A grease separator needs the front, floor and back of its tank, 620 mm long and 450 deep, for up to 45 L (450 N) of greasy water; 1,500 a year. Measured from the left end (x) and the kitchen floor (z), a lid seals on an 18 mm wide gasket at z 362 up to x 439, a deck at z 390 covers the rest from x 441, plates close both ends, caster pads 50 wide sit under the floor at z 75 with centres 28 mm in from front and back, and a 50 mm drain bore leaves at mid-depth, z 56. Through the front pass a 28 mm housing at (310, 258), spigots of 40 at (395, 142) and 18 at (350, 145), a 10 mm stem at (334, 172), a basket 130 × 80 centred on x 541 with its bottom at 296.5, and a box 148 wide centred on x 94, from a compartment spanning z 90 to 335 whose drips must stay inside.

The tank must drain almost dry and not leak, so front, floor and back are one sheet of 1.5 mm 304, laser cut and folded, with no seam along the floor. Flats 55 wide take the caster pads. Between them the floor falls at 17° to a valley 52 mm lower, whose inside lies about 6 mm under the drain bore's edge.

Under the lid the walls stop at z 362 and fold inward 20 mm, which carries the 18 mm gasket and stiffens the long edges. These rims end at x 421 in a 1.5 mm relief, so the bend does not tear into the unbent wall beside it.

The box opening is 156 wide and starts 15 mm above the compartment's floor, which makes a sill for drips. The basket opening leaves 2 mm at each side and above, and none below, so the basket slides out level. Round holes are 0.2 mm larger than what passes through them.

CAD program (CadQuery, mm):

```python
"""Tank shell."""

from math import radians, tan
import cadquery as cq

T, BEND_R, SEAM = 1.5, 1.5, 0.2  # thickness, inside radius, gap left for a weld
MID, EDGE = T / 2, T + BEND_R
LENGTH, DEPTH, HEIGHT, BOTTOM = 620, 450, 315, 75
TOP, CENTRE = BOTTOM + HEIGHT, DEPTH / 2
FLAT_W, SUMP_ANGLE = 55, 17  # the floor falls from two flats to the drain
SUMP = (CENTRE - FLAT_W) * tan(radians(SUMP_ANGLE))
STEP_X, RIM_W = 441, 20
LID_H = 24
GASKET_GAP = 4
RIM = TOP - LID_H - GASKET_GAP
DRAWER_W, DRAWER_H = 158, 107
DRAWER_X, DRAWER_Z = LENGTH - DRAWER_W / 2, TOP - DRAWER_H / 2
BASKET_W = 130
BASKET_H = 80
SLOT_PLAY = 2
LINER_Z = 90
LINER_H = 245
HATCH_X, HATCH_W, SILL_H = 94, 156, 15  # drips stay behind the sill
SHAFT_X = 310
SHAFT_Z = 258
HOUSING_D = 28
HEATER_AT, PROBE_AT = (395, 142), (350, 145)
FLOAT_AT = (334, 172)
FLOAT_STEM = 10
HEATER_BOSS_D = 44
PROBE_BOSS_D = 22
BOSS_STEP = 2
FLOOR_LINE = [(MID, BOTTOM + MID), (FLAT_W, BOTTOM + MID), (CENTRE, BOTTOM + MID - SUMP),
              (DEPTH - FLAT_W, BOTTOM + MID), (DEPTH - MID, BOTTOM + MID)]


def folded(*line):
    """Closed section of a sheet whose middle follows the line, with an inside radius of one thickness at each corner."""
    middle = cq.Wire.makePolygon([cq.Vector(0, y, z) for y, z in line], close=True)
    middle = middle.fillet2D(1.5 * T, middle.Vertices())
    sides = [middle.offset2D(d)[0] for d in (T / 2, -T / 2)]
    return cq.Workplane("YZ").newObject(sides).toPending()


rim_end = STEP_X - RIM_W

# the walls step down under the lid, with a relief beside the rim
walls = (
    cq.Workplane("XZ")
    .polyline([(0, 0), (LENGTH, 0), (LENGTH, TOP), (STEP_X, TOP), (STEP_X, RIM), (rim_end + T, RIM),
               (rim_end + T, RIM - EDGE - T), (rim_end, RIM - EDGE - T), (rim_end, RIM - EDGE), (0, RIM - EDGE)])
    .close()
    .extrude(-DEPTH)
)
# the section closes above the top, where the walls are trimmed
part = (
    folded((MID, TOP + LID_H), *FLOOR_LINE, (DEPTH - MID, TOP + LID_H))
    .extrude(LENGTH)
    .intersect(walls)
)
part = part.edges("|Y").edges(">Z").fillet(EDGE)

# the rim turns inwards and leaves the tank open between its two sides
opening = cq.Workplane("XY", origin=(0, RIM_W, RIM - EDGE)).box(
    rim_end, DEPTH - 2 * RIM_W, 2 * EDGE, centered=False
)
rim = (
    folded((MID, RIM - MID), *FLOOR_LINE, (DEPTH - MID, RIM - MID))
    .extrude(rim_end)
    .cut(opening)
)
part = part.union(rim)

hatch = (
    cq.Workplane("XZ", origin=(HATCH_X, 0, LINER_Z + (SILL_H + LINER_H) / 2))
    .rect(HATCH_W, LINER_H - SILL_H)
    .extrude(-T)
    .edges("|Y")
    .fillet(1)
)
drawer = (
    cq.Workplane("XZ", origin=(DRAWER_X, 0, DRAWER_Z + SLOT_PLAY / 2))  # its sill is level with the basket's bottom
    .rect(BASKET_W + 2 * SLOT_PLAY, BASKET_H + SLOT_PLAY)
    .extrude(-T)
    .edges("|Y")
    .fillet(BEND_R)
)
part = part.cut(hatch).cut(drawer)

for at, d in (((SHAFT_X, SHAFT_Z), HOUSING_D), (HEATER_AT, HEATER_BOSS_D - 2 * BOSS_STEP),
              (PROBE_AT, PROBE_BOSS_D - 2 * BOSS_STEP), (FLOAT_AT, FLOAT_STEM)):
    part = part.cut(cq.Workplane("XZ").moveTo(*at).circle((d + SEAM) / 2).extrude(-T))

result = part
```
